Upper part of a sprung mast on an outdoor robot. It carries a camera and a radio, and leans over when something knocks it.

Heights count from its lower end. There, a plug of 17.9 mm goes 24 mm up inside and is held by a 3 mm cross pin at 12 mm. A camera clamp with a 20 mm bore grips it from 105 to 149 mm. A split bracket, also bored 20 mm, grips it from 211 to 257 mm and holds the radio and antenna, 240 g, 52 mm to the side. The top takes a push-in plug for an 18 mm bore.

When the mast is bent 70° on its spring, the lower end sees about 15 Nm. Rain, mud and rubbing cables are normal. One per robot, four a year.

Clamps of 20 mm outside and a plug of 17.9 mm inside describe a standard 20 x 1 mm tube. It only has to be sawn to length and drilled.

The question is whether 1 mm of wall is enough. The tube's section modulus is π x (20⁴ - 18⁴) / (32 x 20) = 270 mm³, so 15 Nm bends it with 56 MPa. Even with the 3 mm pin hole on the stretched side it is about 70 MPa, far below the yield of 304 stainless.

Stainless also needs no paint, which clamps and cables would rub off. The tube is bought polished.

The length is 299 mm, which leaves 42 mm above the radio's bracket. The pin hole passes through both walls, 12 mm from the lower end, and is the only feature.

CAD program (CadQuery, mm):

```python
"""Right mast."""

import cadquery as cq

MAST_D = 20
MAST_WALL = 1
MAST_TOP = 402
SPRING_WIRE = 5
SPRING_PITCH = 5.1
SPRING_COILS = 10
MAST_PIN_D = 3
MAST_PIN_AT = 12
SPRING_L = SPRING_PITCH * SPRING_COILS + SPRING_WIRE
SPRING_AT = {-1: 150, 1: 47}

length = MAST_TOP - SPRING_AT[1] - SPRING_L
pin = MAST_PIN_AT

pin_hole = (
    cq.Workplane("XZ", origin=(0, 0, pin))
    .circle(MAST_PIN_D / 2)
    .extrude(MAST_D / 2, both=True)
)

result = (
    cq.Workplane("XY")
    .circle(MAST_D / 2)
    .circle(MAST_D / 2 - MAST_WALL)
    .extrude(length)
    .cut(pin_hole)
)
```
